- Holds the power connector at the tail of a small quadcopter and stops the battery from sliding out. It stays in place when the lower hull is removed.
- Datum: the base plate's rear end on the middle line; y rearward, z from the plate's top (mm).
- Plate: 3 thick, 55 wide; M2 screws come up through it at ±11, y −14.
- Connector: XT60 panel type, body 16 x 8.4, centre at z −10, M2.5 screws 25 apart, facing rearward.
- Battery: 35 wide, underside at z 2, rear end at y −19, on a pad that ends at y −21.5. It is slid in from behind by hand, in gloves. A hook-and-loop strap 12 wide, its middle at y −28, then holds it down on the pad.
- Load: plugging and pulling by hand, taken as 50 N.
- 300 a year.

Plugging pushes forward and pulling drags back, so the piece hooks round the plate's end. The push goes straight into the plate's edge. The pull goes through the part on top to two M2 screws, set in heat-set inserts. It is a PA12 powder print, laid on its side so that the layers run round the hook and are not peeled apart.

The connector's wall is 2.5 mm thick and 36 mm wide, with 0.3 mm of play round the connector's body. Two gussets, 1.6 mm thick, reach forward under the plate and steady the wall, as the connector hangs 10 mm below the plate's top.

On top, a heel 32 mm wide rises 2 mm above the battery's underside. Its rear slopes gently, so the pack rides up and drops in ahead of it. The front face stands at 30°: it holds the pack's lower edge as long as the strap keeps the pack down, yet with the strap open a deliberate pull lifts the pack over. Without the strap, a push of about the pack's own weight would do the same.

The model, in CadQuery:

```python
"""Tail piece, in the aircraft's coordinates: the plate's rear end is at y = 72, its top at z = 42.5."""

import math
import cadquery as cq

SIDES = (1, -1)
PLAY = 0.3                                    # round printed pieces that slip into place
INSERT_D = 3
PLATE_Z, PLATE_T = 39.5, 3
DECK = PLATE_Z + PLATE_T
TAIL_Y = 72
WELL_END = 62
PACK_Y = 15.5
PAD_T = 2
PAD_SIZE = (32, 70)                                                  # under all of the pack's flat underside
HEEL_H, HEEL_ANGLE, HEEL_END = 2, 30, 2                              # stop behind the pack: above the pad, its face, its thin end
PACK_Z = DECK + PAD_T
TAIL_T, TAIL_PIECE_W, TAIL_SCREWS = 2.5, 18, [(s * 11, 58) for s in SIDES]
XT60 = (16, 8.4)
XT60_Z = 32.5
XT60_HOLES = 25


def bore(start, d, depth, lead_in=0.3):
    """A hole of a given depth with a chamfered mouth; here it goes right through the heel."""
    return (
        cq.Workplane("XZ")
        .polyline([(0, 0), (d / 2 + lead_in, 0), (d / 2, lead_in), (d / 2, depth), (0, depth)])
        .close()
        .revolve(360, (0, 0, 0), (0, 1, 0))
        .translate(start)
    )


def make_tail_piece():
    """Hooked round the base plate's tail: the power inlet below."""
    toe_y, toe_z, top = PACK_Y + PAD_SIZE[1] / 2 + PLAY, PACK_Z - PLAY, PACK_Z + HEEL_H
    crest_y = toe_y + (top - toe_z) / math.tan(math.radians(HEEL_ANGLE))
    back, foot = TAIL_Y + TAIL_T, XT60_Z - XT60[1] / 2 - 2

    tail = (
        cq.Workplane("YZ")
        .polyline([
            (toe_y, DECK), (TAIL_Y, DECK), (TAIL_Y, PLATE_Z), (back, PLATE_Z),
            (back, DECK + HEEL_END), (WELL_END, top), (crest_y, top), (toe_y, toe_z),
        ])
        .close()
        .extrude(PAD_SIZE[0] / 2, both=True)
        .edges(
            cq.selectors.NearestToPointSelector((0, back, DECK + HEEL_END))
            + cq.selectors.NearestToPointSelector((0, crest_y, top))
        )
        .fillet(2)
    )
    tail = tail.union(
        cq.Workplane("XY", origin=(0, TAIL_Y, foot))
        .box(2 * TAIL_PIECE_W, TAIL_T, DECK - foot, centered=(True, False, False))
    )

    for s in SIDES:   # gussets that reach under the plate
        gusset = (
            cq.Workplane("YZ", origin=(s * TAIL_PIECE_W, 0, 0))
            .polyline([
                (TAIL_Y, foot), (TAIL_Y, PLATE_Z - PLAY), (WELL_END + 1, PLATE_Z - PLAY),
                (WELL_END, PLATE_Z - 1), (WELL_END, PLATE_Z - 2),
            ])
            .close()
            .extrude(-s * 1.6)
        )
        tail = tail.union(gusset)

    inlet = (   # XT60 panel cut-out
        cq.Workplane("XZ", origin=(0, back, XT60_Z))
        .polyline(xt60_shape(-PLAY))
        .close()
        .rarray(XT60_HOLES, 1, 2, 1)
        .circle(3.1 / 2)
        .extrude(TAIL_T)
    )
    tail = tail.cut(inlet)

    for x, y in TAIL_SCREWS:
        tail = tail.cut(bore((x, y, DECK), INSERT_D, top - DECK))
    return tail


def xt60_shape(shrink):
    """The keyed section of an XT60."""
    w, h = XT60[0] / 2 - shrink, XT60[1] / 2 - shrink
    return [(-w, -h), (w - 2.4, -h), (w, 2.4 - h), (w, h - 2.4), (w - 2.4, h), (-w, h)]


result = make_tail_piece()
```
